- Carries the two jaws of a sprue gripper under its air cylinder.
- Datum: the joint face with the cylinder body, on the rod's axis; z is up.
- Body above: 44 × 32 mm, bore 25 mm, M4 threads at x ±17. The rod's return spring, 22 mm across, stands on the fork inside the bore.
- Rod: 10 mm, moving down 9 mm. It needs a guide close to the joint. Its 4 mm cross pin, along y, stands at z −21.6 when open and can be fitted only after the rod is through.
- Jaws: 14.4 mm wide in y, swinging 14° on 5 mm pins at x ±8, z −64. Their links spread sideways in x.
- Load: up to 0.8 kN on each pivot pin at 8 bar.
- It enters the mould, so it should not be wider than the body. Hot, oily; 300 a year.

Jaws and links spread in x, so the fork is a block slotted right through that way. The slot is 14.6 mm wide and leaves each jaw 0.1 mm a side. That makes two cheeks of 8.7 mm. A pivot pin at 0.8 kN presses on them with about 9 MPa, which 6061 carries easily.

The outline keeps to the body's 44 × 32 mm and is rounded by 13 mm at the lower corners. A 3 mm spigot centres the fork in the cylinder's bore and carries the return spring. It is cut together with the 12 mm seat of a PTFE-lined bush, so the rod runs in line with the piston. Such a bush is made oversize for a 12 H7 hole, so the seat is drawn at 12 mm and reamed to 12.000 to 12.018 mm. At 11.98 mm, under size like the pin holes, it would take 0.02 mm or more from the rod's play.

Pin holes are reamed straight through both cheeks, 0.02 mm under size, so the pins stay put and the jaws turn on them. A further 4 mm pin at z −47 ties the cheeks. A 5.5 mm hole at z −21.6 lets the rod's pin in from the side. The M4 heads are sunk in the slot's roof. Hard anodising resists wear. Its coat, 0.03 to 0.05 mm thick, narrows a hole by as much, so the reamed pin holes, the bush's seat and the spigot are masked.

The model, in FreeCAD:

```python
"""Gripper fork."""

import math
import FreeCAD as App
import Part
from FreeCAD import Vector

PY = Vector(0, 1, 0)
PZ = Vector(0, 0, 1)
NZ = Vector(0, 0, -1)
SIDES = (-1, 1)
CLEARANCE = {3: 3.4, 4: 4.5, 5: 5.5, 6: 6.6, 8: 9, 10: 11}
COUNTERBORE = {4: 7.5, 5: 9.5, 6: 11, 8: 14.5}
PLAY = 0.05  # comes off shafts and spigots that slide or run
PRESS = 0.02
GRIP_W, GRIP_D = 44, 32
BODY_Z = 257
FORK_Z = 185
GRIP_BORE = 25
ROD_BUSH = (12, 12)
FORK_GAP, FORK_ROOF, FORK_SCREW, FORK_SPIGOT = 14.6, 247, 17, 3
FORK_HOLES = [(FORK_SCREW, z) for z in (223, 238)]
PIVOT_X, PIVOT_Z, FORK_PIN_Z = 8, 193, 210
TAIL_X = 9
TAIL_Z = 221
LINK_L = 17
WRIST_PIN_Z = TAIL_Z + math.sqrt(LINK_L ** 2 - TAIL_X ** 2)


def rounded(box, r, way, z):
    """The box with its edges along `way` at height z rounded."""
    edges = [
        e for e in box.Edges
        if abs(e.CenterOfMass.z - z) < 1e-4
        and abs((e.Vertexes[1].Point - e.Vertexes[0].Point).dot(way)) > 1e-4
    ]
    return box.makeFillet(r, edges)


def holes(shape, d, places, way, depth):
    for at in places:
        shape = shape.cut(Part.makeCylinder(d / 2, depth, Vector(*at), way))
    return shape


def seat(shape, d, at, way, depth, lead=0.5):
    """A bored or reamed hole with a lead-in."""
    at = Vector(*at)
    shape = shape.cut(Part.makeCone(d / 2 + lead, d / 2, lead, at, way))
    return shape.cut(Part.makeCylinder(d / 2, depth, at, way))


low = FORK_Z - BODY_Z
roof = FORK_ROOF - BODY_Z

fork = Part.makeBox(GRIP_W, GRIP_D, -low, Vector(-GRIP_W / 2, -GRIP_D / 2, low))
fork = rounded(fork, 13, PY, low)
fork = fork.fuse(Part.makeCylinder((GRIP_BORE - PLAY) / 2, FORK_SPIGOT, Vector(0, 0, 0), PZ)).removeSplitter()

gap = Part.makeBox(2 * GRIP_W, FORK_GAP, roof - low + 1, Vector(-GRIP_W, -FORK_GAP / 2, low - 1))
fork = fork.cut(rounded(gap, 6.5, Vector(1, 0, 0), roof))

fork = seat(fork, ROD_BUSH[0], (0, 0, FORK_SPIGOT), NZ, 20)  # H7: the bush itself is made oversize
fork = holes(fork, 3, [(x, -GRIP_D / 2, z - BODY_Z) for x, z in FORK_HOLES], PY, GRIP_D / 2)
fork = holes(fork, CLEARANCE[4], [(s * FORK_SCREW, 0, 0) for s in SIDES], NZ, 5)
fork = holes(fork, COUNTERBORE[4], [(s * FORK_SCREW, 0, -5) for s in SIDES], NZ, 12)
fork = holes(fork, 5 - PRESS, [(s * PIVOT_X, -GRIP_D / 2, PIVOT_Z - BODY_Z) for s in SIDES], PY, GRIP_D)
fork = holes(fork, 4 - PRESS, [(0, -GRIP_D / 2, FORK_PIN_Z - BODY_Z)], PY, GRIP_D)
fork = holes(fork, 5.5, [(0, 0, WRIST_PIN_Z - BODY_Z)], PY, GRIP_D)  # the piston's pin goes in here

result = fork.removeSplitter()
Part.show(result)
```
